Waste and water are sucked up through a 5 mm polyester mesh, 0.5 mm thick, while the gravel stays below. Your part carries that mesh in the hood of the cleaner, and one person should be able to pull it out from behind for rinsing.

The hood offers a sloping slot, 5.6 mm high and 194 mm wide. The datum is the middle of the slot where it leaves the rear wall; x runs inward along the slope. Rails 5 mm deep guide both sides, and a stop stands at x = 134. Outside, a lug under the slot takes one 3.5 mm tapping screw at x = -9, 45 mm to the left of the middle. There is free room behind to x = -25.

The flow is 60 L/min, upward, in sea water.

The frame must slide like a drawer, stay stiff and leave most of its area open. I mill it from 5 mm PVC sheet, which gives 0.6 mm of play in the slot. At 193.2 mm wide it has 0.4 mm a side and sits 4.6 mm deep in the rails.

It runs from the stop at x = 134 out to x = -16, so the tail that shows behind the hood serves as a grip and carries the 4 mm hole for the one screw.

Three windows, 112 x 48 mm, are parted by 8 mm ribs that hold the mesh flat. Their 16,000 mm² pass 60 L/min at about 0.06 m/s before the mesh's threads are counted, slow enough not to pin gravel against it.

The mesh lies in a rebate 0.5 mm deep on the underside. There the suction presses it onto the frame instead of pulling it off, and it doesn't catch in the slot. It is glued in, so it also stays put when the pump stops and while it is rinsed.

The part in build123d (millimetres):

```python
"""Filter frame. z = 0 is its underside, 2.5 mm below the middle of the slot."""

from dataclasses import dataclass
from math import radians, tan
from build123d import *

screen_span = (-16, 134)
screen_half = 96.6
screen_t = 5
G18, G14, G38, UNC14 = 9.73, 13.16, 16.66, 6.35
PITCH = {3: 0.5, 4: 0.7, 5: 0.8, 6: 1, 8: 1.25, 10: 1.5, 12: 1.5, UNC14: 1.27, G18: 0.907, G14: 1.337, G38: 1.337}
Z = Vector(0, 0, 1)
HANGING = (Align.CENTER, Align.CENTER, Align.MAX)


@dataclass
class Bore:
    """A hole from its mouth along a way: plain, reamed (fit) or tapped, with a countersink or a counterbore (d, depth)."""
    at: tuple
    way: Vector
    d: float
    depth: float
    blind: bool = False
    flat: bool = False
    fit: bool = False
    tap: bool = False
    sink: float = 0
    recess: tuple = None
    run_out: float = 0  # how far the tap passes a hole that goes right through

    @property
    def core(self):
        return round((self.d - PITCH[self.d]) * 10) / 10 if self.tap else self.d

    @property
    def drilled(self):
        return self.depth + (2 * PITCH[self.d] if self.tap and self.blind else 0)


def drill(bores):
    """Cuts the holes from the part that is being built."""
    for b in bores:
        with Locations(Plane(b.at, z_dir=-b.way)):
            Cylinder(b.d / 2, b.depth, align=HANGING, mode=Mode.SUBTRACT)
            if b.drilled > b.depth:
                Cylinder(b.core / 2, b.drilled, align=HANGING, mode=Mode.SUBTRACT)
            if b.recess:
                Cylinder(b.recess[0] / 2, b.recess[1], align=HANGING, mode=Mode.SUBTRACT)
            if b.sink:
                Cone(b.d / 2, b.sink / 2, (b.sink - b.d) / 2, align=HANGING, mode=Mode.SUBTRACT)
            if b.blind and not b.flat:
                with Locations((0, 0, -b.drilled)):
                    Cone(0, b.core / 2, b.core / 2 / tan(radians(59)), align=HANGING, mode=Mode.SUBTRACT)


def outline(corners, plane=Plane.XY):
    """A face through corners (u, v); a third number chamfers that corner, or rounds it if negative."""
    with BuildSketch() as sketch:
        with BuildLine():
            Polyline(*[c[:2] for c in corners], close=True)
        make_face()
        for u, v, size in (c for c in corners if len(c) > 2):
            corner = sketch.vertices().sort_by_distance((u, v, 0))[0]
            chamfer(corner, size) if size > 0 else fillet(corner, -size)
    face = sketch.face()
    return plane * (face if face.normal_at().Z > 0 else -face)


def rectangle(u0, u1, v0, v1, r=0):
    return [(u, v, -r) if r else (u, v) for u, v in ((u0, v0), (u1, v0), (u1, v1), (u0, v1))]


screen_screw = (-9, 45)
screen_rebate, mesh_t = rectangle(4, screen_span[1] - 4, -screen_half + 8, screen_half - 8, 4), 0.5
screen_windows = [rectangle(11, screen_span[1] - 11, y - 24, y + 24, 5) for y in (-56, 0, 56)]
screen_bores = [Bore((*screen_screw, screen_t), -Z, 4, screen_t)]

with BuildPart() as frame:
    extrude(outline(rectangle(*screen_span, -screen_half, screen_half, 2)), screen_t)
    extrude(outline(screen_rebate), mesh_t, mode=Mode.SUBTRACT)  # underneath: suction seats the mesh
    for window in screen_windows:
        extrude(outline(window), screen_t, mode=Mode.SUBTRACT)
    drill(screen_bores)

result = frame.part
```
